- Two yokes, one in front and one behind, push a pipette's tip stripper down 10 mm.
- Heights count from the stripper's underside, depths from the row's centre plane.
- At the top, a ring-shaped collar of 9.7 to 11.1 mm radius presses at 89.9 mm, at any angle. One yoke may take nearly all of the ejector's 60 N.
- Below, the stripper has cross ribs at ±36 mm, 1.4 mm thick, with tops at 7.5 mm. Barbs stand 0.4 mm out on both sides, with undersides at 4.1 mm. The yoke must also lift the stripper.
- A spring, 3.7 mm inside, pushes up at height 28.5 mm and depth 5.1 mm.
- Beside the pushbar, which stays above 30.4 mm, depths of 4.8 to 7.5 mm are free.
- Fixed cylinders stand on the centre plane, the nearest 4.5 mm to each side of the yoke's middle. Their upper flanges, of 4.1 mm radius, lie at 21.5 to 23 mm.
- Higher up, it passes a 12 mm round neck between cheeks 15.2 mm apart.
- A housing key, 4.2 mm wide with its top at 77 mm, must end the travel.
- Steam at 121 °C; 10,000 a year.

Force enters near the middle and leaves 36 mm to each side, through a gap of only 2.7 mm. That calls for a flat plate, 1.5 mm thick, loaded on edge.

- **Beam:** it deepens from 4 mm at the legs to 14 mm at the tongue. With all 60 N on one yoke, each leg takes 30 N, and stress peaks about 14 mm inward: 432 N mm / 21.9 mm³ = 20 MPa.
- **Forks:** their crotches push on the ribs' tops, and their hooks lift by the barbs. Each 0.9 mm prong springs out 0.37 mm over some 3.7 mm, a strain of about 3.6%. PVDF takes that, and the steam; glass-filled PP would be close to breaking.
- **Tongue:** hollowed to 6.2 mm radius round the neck. A flat plate would keep only 0.7 mm there, so its front is crowned out to 8.4 mm.
- **Lip:** it reaches 11 mm radius, under the collar.
- **Slot:** its upper end, at 87 mm, lands on the key after 10 mm.
- **Lug:** a small peg below it centres the spring. Square inner corners, 2.1 mm out and 3.1 mm deep, would foul the cylinders' flanges: they would pass 3.92 mm from the cylinders' axes, an overlap of 0.18 mm. They would meet the flanges after 5.5 mm of travel, be past them after 8.5 mm, and could then catch underneath on the way back. So both corners have a 0.8 mm chamfer, which clears the flanges by 0.35 mm and leaves the spring its seat.

It is injection moulded, with the mould parted on the plate.

The model, in CadQuery:

```python
"""Yoke."""

import cadquery as cq

WALL = 1.5
PLAY = 0.1
PITCH = 9
EJECT = 10
BARB = 0.4
COLLAR_Z = 102.4
NECK_D = 12
HOUSING_Z = 23.3
HOUSING_T = 9
BULGE = [(HOUSING_T - 0.3, 32), (10.4, 34.3), (11.5, 48), (12, 62), (12, 66.2)]
STRIPPER_Z = 12.5
LEG_X, LEG_W, CROSS_T, CROSS_H, CATCH_H = 4 * PITCH, 4.2, 1.4, 7.5, 4.1  # forks on cross ribs
YOKE_Y, YOKE_T, YOKE_BEAM = 5.4, 1.5, (35.5, 39.5, 49.5)
TONGUE_W, TONGUE_CROWN, TONGUE_H, LIP_R, LIP_T, SLOT_W = 14.5, 8.4, 62, 11, 2.2, 4.7
YOKE_H = COLLAR_Z - STRIPPER_Z
LUG_H, LUG_CHAMFER, YOKE_SPRING_Y = 28.5, 0.8, 5.1  # the chamfers let the lug pass the cylinders' flanges


def block(x, y, z):
    """A box between the given pairs of coordinates."""
    size = [abs(b - a) for a, b in (x, y, z)]
    return cq.Workplane("XY").box(*size, centered=False).translate((min(x), min(y), min(z)))


def tongue_section(gap=0.0):
    """The yoke's tongue seen from above: flat behind, crowned in front."""
    half, edge = TONGUE_W / 2 + gap, -YOKE_Y - YOKE_T - gap
    return (
        cq.Workplane("XY", origin=(0, 0, TONGUE_H))
        .moveTo(-half, edge)
        .threePointArc((0, -TONGUE_CROWN - gap), (half, edge))
        .lineTo(half, gap - YOKE_Y)
        .lineTo(-half, gap - YOKE_Y)
        .close()
    )


(low, end, root), half, leg = YOKE_BEAM, TONGUE_W / 2, LEG_W / 2
prong, hook, slot_top = CROSS_T / 2 + BARB + PLAY, CROSS_T / 2 + 0.03, HOUSING_Z + BULGE[-1][1] + EJECT - STRIPPER_Z
fork = [(leg, CATCH_H - 1.4), (prong, CATCH_H - 1.4), (hook, CATCH_H - 0.5), (hook, CATCH_H - 0.15), (prong, CATCH_H - 0.15), (prong, CROSS_H)]
side = [(leg, LUG_H), (leg, low), (LEG_X - leg, low), *((LEG_X - x, h) for x, h in fork), *((LEG_X + x, h) for x, h in fork[::-1]),
        (LEG_X + leg, end), (half, root), (half, TONGUE_H)]

# the lip that the collar bears on
lip = (
    cq.Workplane("XY", origin=(0, 0, YOKE_H - LIP_T))
    .circle(LIP_R)
    .extrude(LIP_T)
    .intersect(
        cq.Workplane("XY", origin=(0, 0, YOKE_H - LIP_T))
        .polyline([(-half, -YOKE_Y), (-half + 0.1, -LIP_R), (half - 0.1, -LIP_R), (half, -YOKE_Y)])
        .close()
        .extrude(LIP_T)
    )
)
neck = cq.Workplane("XY", origin=(0, 0, TONGUE_H)).circle(NECK_D / 2 + 0.2).extrude(YOKE_H)

result = (
    cq.Workplane("XZ")
    .workplane(offset=YOKE_Y)
    .polyline(side + [(-x, h) for x, h in side[::-1]])
    .close()
    .extrude(YOKE_T)
    .union(tongue_section().extrude(YOKE_H - TONGUE_H))
    .union(lip)
    .cut(neck)
    .cut(block((-SLOT_W / 2, SLOT_W / 2), (0, -LIP_R), (slot_top - EJECT - 3 * WALL, slot_top)))
    .union(block((-leg, leg), (2 - YOKE_SPRING_Y, -YOKE_Y), (LUG_H, LUG_H + WALL)).edges("|Z and >Y").chamfer(LUG_CHAMFER))
    .union(block((-1.5, 1.5), (0.8 - YOKE_SPRING_Y, -0.8 - YOKE_SPRING_Y), (LUG_H - 5.5, LUG_H)))
)
```
